A drone's power board needs a firm base on a soft foam floor, because the battery is plugged into it before every flight.

- Board: 72 x 54 mm, with four holes on 64 x 46 mm. It stands on 10 mm threaded M3 spacers, screwed from below with round-headed M3 screws.
- Floor: flat foam, 112 mm wide. Behind the tray in front there are 78 mm of length. A relief of 74 x 56 mm, 2 mm deep, lies centred under the board for the screws' heads.
- A hand pulls the battery's plug straight up, with up to 50 N. The plug stands 16 mm to starboard and 20 mm ahead of the board's centre.
- Air should reach the underside of the board.
- Dry, warm and dusty. Mass matters.
- One in each aircraft, 3,000 a year.

The plug's 50 N decides the shape, since it tries to tear the tray off the foam. A plate of 84 x 68 mm overlaps the relief by 5 to 6 mm all round. That leaves some 1,500 mm² of glue and a mean pull of only 0.03 MPa. The plug stands off centre, so the corner nearest to it takes more, about 0.08 MPa; bead foam bears 0.2 MPa or more in tension, so the floor holds.

Birch plywood of 3 mm, cut by laser, is stiff enough across the relief and takes glue well. Its four 3.4 mm holes match the board's 64 x 46 mm, so the spacers are screwed on before the tray goes into the aircraft; afterwards the heads are out of reach.

The middle does no work, so a window of 46 x 48 mm takes it out and saves mass. Air reaches the board's underside from the sides, through the 10 mm that the spacers leave; the foam closes the window below, so it only deepens that gap to 15 mm. Between the window and each screw hole 8.1 mm of wood remain. The outer corners have a 6 mm radius.

The model, in OpenSCAD:

```openscad
// Equipment tray. x = 0 is the aircraft's middle and y runs aft from its nose, so the board's centre is at y = 442; z = 0 is the face that is glued to the floor.

$fn = 96;

PLY = 3;
M3_CLEAR = 3.4;
EQUIPMENT_TRAY = [84, 408, 476];
BOARD_Y = 442;
BOARD_HOLES = [64, 46];

width = EQUIPMENT_TRAY[0];
front = EQUIPMENT_TRAY[1];
back = EQUIPMENT_TRAY[2];

module oblong(x0, x1, y0, y1, radius) {
    translate([x0 + radius, y0 + radius])
        offset(r = radius)
            square([x1 - x0 - 2 * radius, y1 - y0 - 2 * radius]);
}

module spacer_places() {
    for (j = [-1, 1], i = [-1, 1])
        translate([i * BOARD_HOLES[0] / 2, BOARD_Y + j * BOARD_HOLES[1] / 2])
            children();
}

linear_extrude(height = PLY)
    difference() {
        oblong(-width / 2, width / 2, front, back, 6);
        spacer_places()
            circle(d = M3_CLEAR);
        oblong(-23, 23, BOARD_Y - 24, BOARD_Y + 24, 6);
    }
```
